Datum: the finger's first pivot axis; "behind" is toward the wrist.

- Job: carries a mechanical finger on an index stump and guides the two lines that curl it.
- Stump: the hard one of a display hand, where a wearer's is soft; oval, its axis 2 mm above the pivot; 20.85 × 18.35 mm at 37.5 behind, 19.65 × 17.3 at 21.5 behind, ending at 16.5. Must not roll.
- Middle segment: turns on a 4 mm post, from 5° droop down through 90°. Its ears have radius 5.2, with faces 8.8 apart inside and 12.8 outside. Ahead of them is a channel 6.2 wide, its floor 5.6 below the pivot. Its palm edges slope 28°. Both ends of travel stop here.
- The wearer's knuckle, 52 behind, bends 80°.
- Lines: two, 0.6 mm, from outlets 19 apart, 44.5 behind and 14.5 up. They leave forward under the pivot, 2.4 either side of centre, on an arm of about 4.5.
- Elastic ring, 1.3 mm cord: its rear end sits 5.4 ahead, 4 up, measured along and square to the drooped finger.
- Knock: 25 N, upward or sideways, 55 ahead.
- Skin, sweat, washing; each stump differs. 50 a year.

Every stump differs and the lines need curved ways inside the wall, so I sinter it in PA12, on its side, with the layers along cup and tongue. The bore is the hard display stump's oval less 0.05 mm. That is too little to grip a soft one, so a wearer's bore is printed 4 % under the stump's girth. The oval stops it rolling and the taper wedges it on.

A side knock gives 25 × 55 = 1,375 N mm at the pivot. The hub fills the ears' 8.8 mm less 0.2 a side. On its 7.8 mm of full bore that is 33 MPa, under the nylon's 48 or so. The bore is reamed to 4.05 to run free.

Each line enters a 1.8 mm duct, open at both ends for clearing powder, with bends of radius 7 and 4, and meets a drum of radius 4.2. Tracks along the upper creases guide the lines when the knuckle is bent.

A 3.4 mm fin between the lines hooks the ring. Its underside lands on the channel's floor as the straight stop; a slanted face under the nose is the closing stop. The tongue's root has a 5 mm radius below.

The model, in CadQuery:

```python
"""Socket."""

from math import atan2, cos, degrees, hypot, radians, sin, sqrt, tan
import cadquery as cq

LINK = 29  # first pivot to second
DROOP = 5  # the straight finger points this far below the socket's axis
A1_RANGE = 90
BARREL_L = 13  # a stock length
POST_PLAY = 0.1  # under each head, so that the screw seats on the barrel
WIDTH = BARREL_L - 2 * POST_PLAY
CHEEK = 3.3
CHANNEL = WIDTH - 2 * CHEEK
EAR_R, EAR_GAP = 5.2, 0.4
SCOOP_R = EAR_R + EAR_GAP
EAR_T, SIDE_GAP = 2, 0.2  # the ears are thinned from inside, so that a long hub takes the thumb's side load
HUB_W = WIDTH - 2 * (EAR_T + SIDE_GAP)
FIN_W = 3.4
BACK, BELLY = 6.5, 9.8  # above and below the pivots
BEVEL = 28  # palm-side bevels: the closing stops
LEAD_IN = 0.3
TONGUE_BORE = 4.05  # the pad has 0.9 of side play either way
REAM_STOCK = 0.01  # the pivot bore sinters small, so it is drawn just under size and then cut to it
LANE_W, LANE_Y = (CHANNEL - FIN_W) / 2, (CHANNEL + FIN_W) / 4  # the two runs pass either side of the fins
SOCKET_DRUM_R = 4.2
DUCT_D = 1.8  # in the socket's nose
RING_CORD = 1.3
SOCKET_SEAT, TIP_SEAT = (-5.4, 4), (2.5, 3.3)  # x and z of its two notches, from each pivot
SEAT_W, SEAT_R, HOOK_R = 1.5, 0.7, 1
SOCKET_CAM_X = -4.2
SOCKET_CAM_R = 3.3
RING_RUN, RING_RISE = LINK + SOCKET_SEAT[0] - TIP_SEAT[0], SOCKET_SEAT[1] - TIP_SEAT[1]
RING_SPAN = hypot(RING_RUN, RING_RISE)
FLOOR_TOP = -5.6
NOSE = (-1.5, 6.5, (5.8, 6.1), 6.1, (4.9, -6.5), -7.4)
SHOULDER = (12.5, 11.5, (11.2, 8.5), 11.8, (8.8, -7.4), -10.6)
RIM = (37.5, 14, (10.2, 11.2), 12, (9.2, -5.7), -10)
RIM_X, RIM_R, LIP_R = RIM[0], RIM[3], 0.7
SEAM = 0.3  # between nose and cheeks, so that the broad fin is the stop that meets first
CUP_Z = 2  # the cup's axis above the pivot
BORE_R, BORE_END_R, OVAL, DOME_X, CUP_END_X = 10.4, 9.8, 0.88, 21.5, 15  # half widths, and height to width
SOCKET_HUB_R = 5
NECK_R, NECK_TOP_R, NECK_SIDE_R = 5, 1.2, 0.5  # the tongue's solid root blends into the closing stop below, the nose above and the scoops at its sides
SOCKET_FIN = [(6, 4), (0, 6.3), (-10.4, 6.3), (-11.4, 4.6), (-11.4, FLOOR_TOP), (-7.5, FLOOR_TOP), (0, -4)]
TRACK_END, TRACK = (40, 10.3, 10.7), [((36, 10.6, 11.5), 7), ((23, 10.5, 10.5), 20)]
LINE_HOLE = ((13.4, 9.9, 7.9), 7)
DUCT_TURN, DUCT_END = ((4.9, 1.6, 1.7), 4), (5.1, 2.6, -5)  # it curves down behind the drum until it points along the closed finger
RING_AT = (
    cq.Location((0, 0, 0), (0, 1, 0), -DROOP)
    * cq.Location((SOCKET_SEAT[0], 0, SOCKET_SEAT[1]), (0, 1, 0), -degrees(atan2(RING_RISE, RING_RUN)))
    * cq.Location((-RING_SPAN / 2, 0, 0))
)


def polar(radius, angle):
    return cq.Vector(radius * cos(radians(angle)), radius * sin(radians(angle)))


def turned(points, angle):
    return [polar(p.x, angle) + polar(p.y, angle + 90) for p in map(cq.Vector, points)]


def across(width):
    """The side plane from which an extrusion of this width is centred on the finger."""
    return cq.Workplane("XZ", origin=(0, width / 2, 0))


def bevel_line():
    """Where a cheek's bevel leaves the ear, and where it meets the belly."""
    start = polar(EAR_R, BEVEL - 90)
    return start, start - polar((BELLY + start.y) / sin(radians(BEVEL)), BEVEL)


def pivot_bore(diameter, length):
    """A bore across the finger, with a lead-in at each mouth."""
    r, half = (diameter - REAM_STOCK) / 2, length / 2
    return (
        cq.Workplane("XY")
        .polyline([(0, -half), (r + LEAD_IN, -half), (r, LEAD_IN - half), (r, half - LEAD_IN), (r + LEAD_IN, half), (0, half)])
        .close()
        .revolve(360, (0, 0, 0), (0, 1, 0))
    )


def ring_room():
    """The ring's notch in a tongue's fin; the hook that it leaves has rounded corners."""
    hook = cq.Workplane("XY").rect(RING_SPAN - RING_CORD, FIN_W).extrude(BACK).edges("|Z").fillet(HOOK_R)
    room = (
        cq.Workplane("XY")
        .rect(RING_SPAN - RING_CORD + 2 * SEAT_W, CHANNEL)
        .extrude(BACK)
        .edges("|Y and <Z")
        .fillet(SEAT_R)
        .cut(hook)
        .translate((0, 0, -RING_CORD / 2))
    )
    return cq.Workplane(obj=room.val().moved(RING_AT))


def socket_section(x, crown, upper, half_width, lower, keel):
    """Four arcs: back, two flanks and underside."""
    flank = (half_width, (upper[1] + lower[1]) / 2)
    return (
        cq.Workplane("YZ", origin=(x, 0, 0))
        .moveTo(-upper[0], upper[1])
        .threePointArc((0, crown), upper)
        .threePointArc(flank, lower)
        .threePointArc((0, keel), (-lower[0], lower[1]))
        .threePointArc((-flank[0], flank[1]), (-upper[0], upper[1]))
        .close()
        .val()
    )


def oval_taper(end_x):
    """The shape of the socket's bore, from the domed end back to the rim."""
    tangents = [cq.Vector(0, 1.2), cq.Vector(RIM_X - DOME_X, BORE_R - BORE_END_R).normalized()]
    taper = (
        cq.Workplane("XY")
        .moveTo(end_x, 0)
        .spline([(DOME_X, BORE_END_R)], tangents=tangents, scale=False, includeCurrent=True)
        .lineTo(RIM_X, BORE_R)
        .lineTo(RIM_X, 0)
        .close()
        .revolve(360, (0, 0, 0), (1, 0, 0))
    )
    squash = cq.Matrix([[1, 0, 0, 0], [0, 1, 0, 0], [0, 0, OVAL, 0]])
    return cq.Workplane(obj=taper.val().transformGeometry(squash)).translate((0, 0, CUP_Z))


def socket_duct():
    """The tendon's way: over the rim, along the track, into the hole on the socket's back, and through two wide bends in the nose to the drum."""
    corners, radii = zip(*TRACK, LINE_HOLE, DUCT_TURN)
    points = [cq.Vector(p) for p in (TRACK_END, *corners, DUCT_END)]
    edges, start = [], points[0]
    for before, corner, after, radius in zip(points, points[1:], points[2:], radii):
        back, ahead = (before - corner).normalized(), (after - corner).normalized()
        reach = radius / tan(back.getAngle(ahead) / 2)
        bend_start, bend_end = corner + back * reach, corner + ahead * reach
        edges.append(cq.Edge.makeLine(start, bend_start))
        edges.append(cq.Edge.makeTangentArc(bend_start, back * -1, bend_end))
        start = bend_end
    edges.append(cq.Edge.makeLine(start, points[-1]))
    path = cq.Wire.assembleEdges(edges)
    return (
        cq.Workplane(cq.Plane(origin=points[0], normal=points[1] - points[0]))
        .circle(DUCT_D / 2)
        .sweep(path, transition="transformed")
    )


def ear_room():
    """The scoop for one ear, and the way that its cheek closes into; its inner edge is round."""
    angle = DROOP + A1_RANGE + BEVEL
    middle = polar(-LINK / 2, angle)
    return (
        cq.Workplane("XZ", origin=(0, -HUB_W / 2, 0))
        .center(middle.x, middle.y)
        .slot2D(LINK + 2 * SCOOP_R, 2 * SCOOP_R, angle)
        .extrude(RIM_R)
        .faces(">Y")
        .edges()
        .fillet(NECK_SIDE_R)
    )


bevel_start, bevel_end = bevel_line()
stop_start, stop_end, belly_end = turned([bevel_start, bevel_end, bevel_end - cq.Vector(LINK, 0)], A1_RANGE + DROOP)
# The neck's radius touches both the hub and the closing stop
neck_end = stop_start + (stop_end - stop_start).normalized() * sqrt((SOCKET_HUB_R + NECK_R) ** 2 - (EAR_R - NECK_R) ** 2)
neck_start = (neck_end - stop_start.normalized() * NECK_R).normalized() * SOCKET_HUB_R
seam = turned([(SEAM, sqrt(SOCKET_HUB_R**2 - SEAM**2)), (SEAM, 2 * BACK), (-LINK, 2 * BACK)], DROOP)
sections = [socket_section(*row) for row in (NOSE, SHOULDER, RIM)]
room, notch, duct = oval_taper(CUP_END_X), ring_room(), socket_duct()
scoop, bore = ear_room(), pivot_bore(TONGUE_BORE, HUB_W)

# Cup and nose
socket = (
    cq.Workplane(obj=cq.Solid.makeLoft(sections, True))
    .cut(room)
    .faces(">X")
    .edges()
    .fillet(LIP_R)
)

# Room for the middle segment, which leaves the neck; the slanted face below is the closing stop
swing = (
    across(2 * (RIM_R + 1))
    .polyline([*seam, belly_end, stop_end])
    .lineTo(neck_end.x, neck_end.y)
    .tangentArcPoint(neck_start, relative=False)
    .threePointArc((-SOCKET_HUB_R, 0), seam[0])
    .close()
    .extrude(2 * (RIM_R + 1))
    .edges(cq.selectors.NearestToPointSelector((seam[0].x, 0, seam[0].y)))
    .fillet(NECK_TOP_R)
)
socket = socket.cut(swing).cut(scoop).cut(scoop.mirror("XZ"))
socket = socket.union(across(HUB_W).circle(SOCKET_HUB_R).extrude(HUB_W))

# The tendon's tracks and ducts; each duct opens into a lane under the hub
socket = socket.cut(duct).cut(duct.mirror("XZ"))
lanes = (
    cq.Workplane("XY", origin=(-BACK, 0, -BACK))
    .pushPoints([(0, LANE_Y), (0, -LANE_Y)])
    .box(BACK + DUCT_END[0], LANE_W, BACK, centered=(False, True, False))
)
socket = socket.cut(lanes)

# The lanes' floor is the tendon's drum; then the ring's cam and hook, whose underside is the straight stop
drum = across(HUB_W).circle(SOCKET_DRUM_R).extrude(HUB_W)
cam_w = CHANNEL - 2 * EAR_GAP
cam_at = polar(SOCKET_CAM_X, DROOP)
cam = across(cam_w).center(cam_at.x, cam_at.y).circle(SOCKET_CAM_R).extrude(cam_w)
fin = across(FIN_W).polyline(turned(SOCKET_FIN, DROOP)).close().extrude(FIN_W)
socket = socket.union(drum).union(cam).union(fin).cut(notch).cut(bore)

result = socket
```
